Two batteries stand side by side on the steel base plate of a delivery robot, long sides together. Each is 181 x 77 x 167 mm, weighs 3.2 kg and has edges rounded by 3 mm. Design what locates them at the foot.

From the middle of the pair, the plate has two M5 threads 105 mm out, one beyond each short end. A strap with 30 mm wide feet shares these screws. It presses the batteries down and holds their short ends, so your part only has to hold the long sides. Cases vary in size, so allow 1.5 mm at each side and between them. The screw heads in the plate beneath are flush.

The hardest case is an emergency stop at 1.4 m/s² on a 10 degree slope. Staff must be able to lift the batteries out through a hatch behind them. We build 120 robots a year.

The load is small: 6.4 kg x (1.4 + 9.81 x sin 10°) gives about 20 N against one long side. A shallow channel is enough, laser-cut from 2 mm 5052 sheet, which folds well, and powder coated.

Two folds make the walls. They stand 158.5 mm apart inside: twice 77 plus three gaps of 1.5. They stand 18 mm above the channel's floor, so staff lift a battery only that far to bring it out. Even with the 20 N at the top edge, a wall sees about 2.5 MPa. The folds have a 2 mm inside radius, less than the batteries' 3 mm edges, so the cases sit flat.

The short ends stay open, since the strap closes them. The floor runs out to 226 mm in that direction, which leaves 8 mm beyond the centres of the two 5.5 mm holes. Strap and tray share those screws, so the tray needs no fixings of its own.

CAD program (OpenSCAD, mm):

```openscad
// Battery tray.

$fn = 96;

SIDES = [1, -1];
CLEAR_5 = 5.5;  // ISO 273 clearance hole
BEND_R = 1;  // inside radius of a fold, in thicknesses
BATTERY = [181, 77, 167];
SHEET_T = 2;
BATTERY_PLAY = 1.5;
BATTERY_TRAY_W = 226;
BATTERY_TRAY_H = 20;
BATTERY_TRAY_HALF = BATTERY[1] + 1.5 * BATTERY_PLAY + SHEET_T / 2;
STRAP_HOLE_X = 105;
HALF_T = SHEET_T / 2;
eps = 0.01;

// A block's outline with its two lower corners rounded.
module trough(half, bottom, top, r) {
    hull() {
        for (s = SIDES)
            translate([s * (half - r), bottom + r])
                circle(r);
        translate([-half, bottom + r])
            square([2 * half, top - bottom - r]);
    }
}

// A bent strip, centred on y, with both sides folded up.
module folded(half, height, width, thickness = SHEET_T) {
    rotate([90, 0, 0])
        linear_extrude(width, center = true)
            difference() {
                trough(half + thickness / 2, 0, height, (BEND_R + 1) * thickness);
                trough(half - thickness / 2, thickness, height + eps, BEND_R * thickness);
            }
}

difference() {
    folded(BATTERY_TRAY_HALF, BATTERY_TRAY_H, BATTERY_TRAY_W);
    for (s = SIDES)
        translate([0, s * STRAP_HOLE_X, HALF_T])
            cylinder(h = SHEET_T + 2 * eps, d = CLEAR_5, center = true);
}
```
